Keep fingers and dust off a warm stepper motor that tilts with a rotary head, and bring its cable out.

Datum: motor's mounting face, on the axis; distances run back.

- Motor: 56.4 mm square, 76 mm long, up to 80 °C, 17 W. Leads leave on top at 66 mm.
- A cable connector needs 12 mm behind the motor.
- Mounting plate: 92 × 84 mm, M5 threads on a 69.6 mm square, 8.7 mm deep. Screws must be reached from behind.
- Side plates: 46 mm from the axis, left and right.
- Cable gland: M12 × 1.5, 7 mm thread, on top, with its 6.5 mm cable running in behind the motor.
- The head tilts about a cross axis at 13 mm. The cover must stay within 88 mm of it to clear the base.
- Yearly number: 2,000, over several years.

A deep, thin box with a flange would waste most of a solid block, and 2,000 a year over several years can carry a die. I die-cast it in A380, with 2 mm walls and 1° of draft, and powder coat it. Aluminium also lets the motor's heat out.

The cover is 90 mm long, which gives the connector its 12 mm. Its rear corner, rounded to 3 mm, sweeps about 85 mm from the tilt axis. The body is 66 mm wide, close to the motor, but 80 mm high, so that the leads have room on top.

The 80 mm square flange is 10.5 mm thick and hollow, with a boss at each corner. The screw holes are cored, 6 mm at the seat and narrowing towards the head, so they need no drilling.

The gland sits at 81 mm, where its cable passes just behind the motor. A pad inside thickens the wall there to about 4 mm for the M12 thread, the only hole that is machined.

The part in build123d (millimetres):

```python
"""Motor cover."""

import math
from build123d import *

EDGE = 0.5  # outside radius where the body meets the flange; also adds a little to the gland's pad
COVER_PITCH = 69.6
MOTOR_L = 76
COVER_W, COVER_H, COVER_L, COVER_R = 66, 80, 79, 8
COVER_CORNER = 28, 26  # half widths of the flat sides
EAR_T, EAR_R, EAR_EDGE, BOSS_D, CORED_D = 10.5, 5, 0.8, 9, 6  # screwed on from behind
END_L, END_STEP = 11, 1
WALL, DRAFT = 2, 1  # die casting
GLAND_D = 12
GLAND_Z = MOTOR_L + 5
PAD_W, PAD_L, PAD_T = 20, 18, 4  # tapped for the gland
SIDES = -1, 1


def grid(x, y=None):
    """The four corners of a centred rectangle."""
    return [(i * x / 2, j * (y or x) / 2) for i in SIDES for j in SIDES]


def cover_form(inset):
    """The cover's outside, or its inside when inset by the wall."""
    (x, y), w, h = COVER_CORNER, COVER_W / 2, COVER_H / 2
    with BuildSketch() as section:
        Polygon((w, y), (x, h), (-x, h), (-w, y), (-w, -y), (-x, -h), (x, -h), (w, -y), align=None)
        fillet(section.vertices(), COVER_R)
    with BuildPart() as form:
        for shrink, length in (inset, COVER_L - inset), (inset + END_STEP, COVER_L + END_L - inset):
            extrude(offset(section.sketch, -shrink, mode=Mode.PRIVATE) if shrink else section.sketch, amount=length, taper=DRAFT)
        fillet(form.faces().sort_by(Axis.Z)[-1].edges(), 1.5 * WALL - inset)
        with BuildSketch():
            Rectangle(COVER_H - 2 * inset, 2 * COVER_H)
        extrude(amount=EAR_T - inset, taper=DRAFT)
        ledge = form.faces().filter_by(Plane.XY).sort_by(Axis.Z)[1]
        fillet(ledge.inner_wires()[0].edges(), EDGE + inset)
        fillet(ledge.outer_wire().edges().filter_by(Axis.Y), EAR_EDGE)
        with BuildSketch():  # the flange lies flush with the top and bottom sides
            RectangleRounded(COVER_H - 2 * inset, COVER_H - 2 * inset, EAR_R - inset)
        extrude(amount=COVER_L + END_L, taper=DRAFT, mode=Mode.INTERSECT)
    return form.part


def gland_place():
    """On the cover's drafted top side."""
    return Pos(0, COVER_H / 2 - GLAND_Z * math.tan(math.radians(DRAFT)), GLAND_Z) * Rot(DRAFT - 90, 0, 0)


def cover_outside():
    """With the gland's seat, which carries the top side on over the step."""
    with BuildPart() as seat:
        with BuildSketch():
            Rectangle(PAD_W + 2 * WALL, COVER_H / 2, align=(Align.CENTER, Align.MIN))
        extrude(amount=COVER_L + END_L, taper=DRAFT)
        fillet(seat.faces().sort_by(Axis.Z)[-1].edges().sort_by(Axis.Y)[-1], 1.5 * WALL)
        add(cover_form(0))
    return seat.part


def make_cover_casting():
    with BuildPart() as room:
        add(cover_form(WALL))
        with BuildSketch(Plane.XY.offset(GLAND_Z + PAD_L / 2)):  # metal for the gland's thread
            with Locations((0, gland_place().position.Y)):
                RectangleRounded(PAD_W, 2 * PAD_T + EDGE, WALL)
        extrude(amount=-PAD_L, taper=2 * DRAFT, mode=Mode.SUBTRACT)
        with BuildSketch():  # screw bosses in the corners of the hollow flange
            with Locations(*grid(COVER_PITCH + BOSS_D)):
                RectangleRounded(2 * BOSS_D, 2 * BOSS_D, BOSS_D / 2)
        extrude(amount=EAR_T, taper=-DRAFT, mode=Mode.SUBTRACT)
        with BuildSketch():  # cored screw holes
            with Locations(*grid(COVER_PITCH)):
                Circle(CORED_D / 2)
        extrude(amount=EAR_T, taper=1.5 * DRAFT)
    with BuildPart() as cover:
        add(cover_outside())
        add(room.part, mode=Mode.SUBTRACT)
    return cover.part


with BuildPart() as cover:
    add(make_cover_casting())
    with Locations(gland_place()):
        Hole(GLAND_D / 2, 2 * PAD_T)

result = cover.part
```
